Part: an exoskeleton's link from left knee drive to thigh, which also sets thigh length. Datum: knee axis at the drive hub's face; up, outboard.

The hub has a 40 mm pilot 3 long, six M6 threads on a 60 circle, the first 30° above the fore-and-aft line, and two 6 mm dowels on that circle, fore and aft. The shank housing, 53 in radius and tapering to 84 wide at 305 below the axis, turns 1 mm outboard of the face. Its 8 mm pin, 44.5 above the axis with the leg straight, reaches 5 past the face; stop it at 2° of over-extension and 112° of flexion.

The thigh has a groove 36.1 wide and 2.5 deep that ends 82 below the hip, its floor 18.5 outboard, and two M8 clamp screws 220 and 260 below the hip. They press on a clamp plate whose upper edge is 210 below the hip. Hip to knee must adjust from 360 to 485 without steps.

Loads: 125 N m about the axis; sideways, 60 N m at each step and up to 295 in a stumble. 100 a year.

A stepless length means a slot. The arm's upper part is a 36 × 12 mm bar with an 8.5 mm slot whose ends meet the clamp screws at 360 and 485 mm, so they also stop the travel. Marks every 10 mm let a therapist set both legs alike.

At the slot, 125 N m in the arm's plane gives 49 MPa and the sideways 60 N m gives 91. Together that is 140 MPa at a corner, repeated at each step, which calls for 7075 rather than 6061. A stumble's 295 N m, at the clamp with the thigh at its longest, gives 447 MPa, just under its yield of about 460 in plate this thick. If the drive gives its 125 N m at the same moment, a corner reaches 447 + 49 = 496 MPa and yields. The bar does not fold, as its whole section yields only at some 990 mm³ × 460 MPa = 455 N m sideways, but it may keep a slight bend: after such a stumble, lay a straightedge on it and replace it if it is bent.

The bar lies 18.5 mm outboard of the disc on the hub. The 45° step between them starts 63 mm above the axis, 10 mm clear of the turning housing's round head. With the knee bent to its 112° stop, the housing's rear flank passes the step's edge by only 0.9 mm.

An arc groove in the disc, 5.5 deep, takes the pin and ends the knee's travel both ways. 

It is milled from plate, and hard anodised because the bar slides and is clamped.

CAD program (CadQuery, mm):

```python
"""Left knee arm. Origin on the knee axis, 1 mm outboard of the hub's face; X rearward, Y up, Z outboard."""

from math import cos, degrees, hypot, radians, sin
import cadquery as cq


def ring(d, count, first=0):
    return [(d / 2 * cos(a), d / 2 * sin(a)) for a in (radians(first + 360 * k / count) for k in range(count))]


THIGH_X, SHANK_X = 198, 183
KNEE_RANGE = (-2, 110)
OVERRUN = 2  # from the controller's limit to the hard stop; the knee has none in extension
KNEE_STOPS = (KNEE_RANGE[0], KNEE_RANGE[1] + OVERRUN)
HIP_TO_KNEE = (360, 485)
HUB_PILOT = 40
HUB_SCREWS, HUB_DOWELS = ring(60, 6, 30), ring(60, 2)
STOP_Y = 44.5
STOP_D = 8
STOP_DEPTH = 5.5
BAR_W, BAR_T, GROOVE_DEPTH = 36, 12, 2.5
BAR_Z = GROOVE_DEPTH - BAR_T
CLAMP_Y = -240
CLAMP_PITCH = 40
CLAMP_D = 8
DISC_R, DISC_Z, TICK_X, TICK_DEPTH = 52, (-13, -1), (8, 14), 0.2


def stop_groove(first, last):
    """The arc that the shank housing's stop pin runs in, which it ends at two angles from +X."""
    play = degrees(0.3 / STOP_Y)
    first, last = radians(first + play), radians(last - play)
    middle = (first + last) / 2
    r = (STOP_D + 0.6) / 2

    def point(radius, angle, along=0):
        return radius * cos(angle) - along * sin(angle), radius * sin(angle) + along * cos(angle)

    return (
        cq.Workplane("XY", origin=(0, 0, DISC_Z[1]))
        .moveTo(*point(STOP_Y + r, first))
        .threePointArc(point(STOP_Y + r, middle), point(STOP_Y + r, last))
        .threePointArc(point(STOP_Y, last, r), point(STOP_Y - r, last))
        .threePointArc(point(STOP_Y - r, middle), point(STOP_Y - r, first))
        .threePointArc(point(STOP_Y, first, -r), point(STOP_Y + r, first))
        .close()
        .extrude(-STOP_DEPTH)
    )


def crank(outer_y, inner_y, rise, end):
    """A link from the side: the disc, a 45 degree step of that rise, and the arm."""
    back, face = DISC_Z
    return [(-DISC_R - 1, back), (inner_y, back), (inner_y + abs(rise), back + rise), (end + 1, back + rise),
            (end + 1, face + rise), (outer_y + abs(rise), face + rise), (outer_y, face), (-DISC_R - 1, face)]


def slide_slot(lengths):
    """Ends of the slot, measured from the bar's joint, that let the clamp screws reach both lengths."""
    return lengths[0] + CLAMP_Y - CLAMP_PITCH / 2 + 0.2, lengths[1] + CLAMP_Y + CLAMP_PITCH / 2 - 0.2


def scale_ticks(lengths):
    """Every 10 mm, read at the upper edge of the clamp plate."""
    return [length + CLAMP_Y + CLAMP_PITCH / 2 + 10 for length in range(lengths[0], lengths[1], 10)]


KNEE_CRANK = (63, 70, THIGH_X - SHANK_X + BAR_Z - DISC_Z[0])


def make_left_knee_arm():
    back, face = DISC_Z
    a, b = slide_slot(HIP_TO_KNEE)
    top = b + 12.7

    # Disc and arm, seen along the knee axis
    arm = (
        cq.Workplane("XY", origin=(0, 0, -30))
        .polyline([(34, 30), (BAR_W / 2, 62), (BAR_W / 2, top), (-BAR_W / 2, top), (-BAR_W / 2, 62), (-34, 30)])
        .close()
        .extrude(60)
    )
    arm = arm.edges("|Z").edges(">>Y[1]").fillet(30)
    arm = arm.edges("|Z and >Y").fillet(7)
    body = (
        cq.Workplane("XY", origin=(0, 0, -30))
        .circle(DISC_R)
        .extrude(60)
        .union(arm)
        .edges("|Z")
        .filter(lambda e: e.Center().y > 10 and abs(hypot(e.Center().x, e.Center().y) - DISC_R) < 0.01)
        .fillet(12)
    )
    side = cq.Workplane("YZ").polyline(crank(*KNEE_CRANK, top)).close().extrude(60, both=True)
    body = body.intersect(side)

    # Pilot, six M6, two dowels and the stop groove, where a link meets an output hub
    pilot = (
        cq.Workplane("XZ")
        .polyline([(0, face - 3.5), (HUB_PILOT / 2, face - 3.5), (HUB_PILOT / 2, face - 0.5),
                   ((HUB_PILOT + 1) / 2, face), (0, face)])
        .close()
        .revolve(360, (0, 0), (0, 1))
    )
    body = (
        body.cut(pilot)
        .faces("<Z")
        .workplane(origin=(0, 0, back))
        .pushPoints(HUB_SCREWS)
        .cboreHole(6.6, 11, 6.5)
        .pushPoints(HUB_DOWELS)
        .hole(6)
        .cut(stop_groove(90 + KNEE_STOPS[0], 90 + KNEE_STOPS[1]))
    )

    # Clamp slot and length scale
    inner_z = back + KNEE_CRANK[2]
    clamp_slot = (
        cq.Workplane("XY", origin=(0, (a + b) / 2, inner_z))
        .slot2D(b - a + CLAMP_D + 0.5, CLAMP_D + 0.5, 90)
        .extrude(BAR_T)
    )
    ticks = (
        cq.Workplane("XY", origin=(0, 0, inner_z))
        .pushPoints([(sum(TICK_X) / 2, y) for y in scale_ticks(HIP_TO_KNEE)])
        .slot2D(TICK_X[1] - TICK_X[0] + 1, 1)
        .extrude(TICK_DEPTH)
    )
    return body.cut(clamp_slot).cut(ticks)


result = make_left_knee_arm()
```
